Visitors poke at our desktop robot, and its ultrasonic ranger needs a guard on the outside of the chest. The ranger has two round cans, 16 mm across and 26 mm apart, whose faces stand 1 mm behind the guard. One can sends sound and the other hears the echo, so both need a clear way out, while a fingertip must stay out. Two M3 screws with 5.6 mm heads, 54 mm apart on the same centre line, pass through guard and chest wall and also hold the ranger behind. The free area on the chest is 80 x 30 mm, centred on the ranger. The only load is a push by a finger. It is used indoors and seen from close by. Quantity: 25 a year.

Sound needs open area and fingers need narrow gaps, so I use slots. Each can gets three upright slots, 2.4 mm wide and 16.5 mm long, at a pitch of 4.7 mm. They open about half of the can's face and span its full height. The bars between them are 2.3 mm wide and 3 mm thick, and no fingertip fits through 2.4 mm.

The plate is 62 x 22 mm. That leaves 2.75 mm above and below the slots and keeps the screw heads, 27 mm from the middle, fully on the plate. The screw holes are 3.2 mm and the corners have a 3.5 mm radius.

It is black acrylic, 3 mm thick, cut on the laser. The slots come out clean in the same pass as the outline, and 25 a year would never repay a tool.

The part in CadQuery (millimetres):

```python
"""Ranger cover."""

import cadquery as cq

T = 3                                   # thickness of the sheet
M3_HOLE = 3.2
RANGER_PITCH = 26
COVER, COVER_SCREWS, COVER_SLOT, COVER_SLOT_PITCH = (62, 22), 54, (16.5, 2.4), 4.7


def both(x, y):
    return [(-x, y), (x, y)]


slots = [
    (x + dx, y)
    for x, y in both(RANGER_PITCH / 2, 0)
    for dx in (-COVER_SLOT_PITCH, 0, COVER_SLOT_PITCH)
]

cover = (
    cq.Workplane("XY")
    .box(*COVER, T, centered=(True, True, False))
    .edges("|Z")
    .fillet(3.5)
    .faces(">Z")
    .workplane(origin=(0, 0, T))
    .pushPoints(slots)
    .slot2D(*COVER_SLOT, angle=90)
    .cutThruAll()
    .faces(">Z")
    .workplane(origin=(0, 0, T))
    .pushPoints(both(COVER_SCREWS / 2, 0))
    .hole(M3_HOLE)
)

result = cover
```
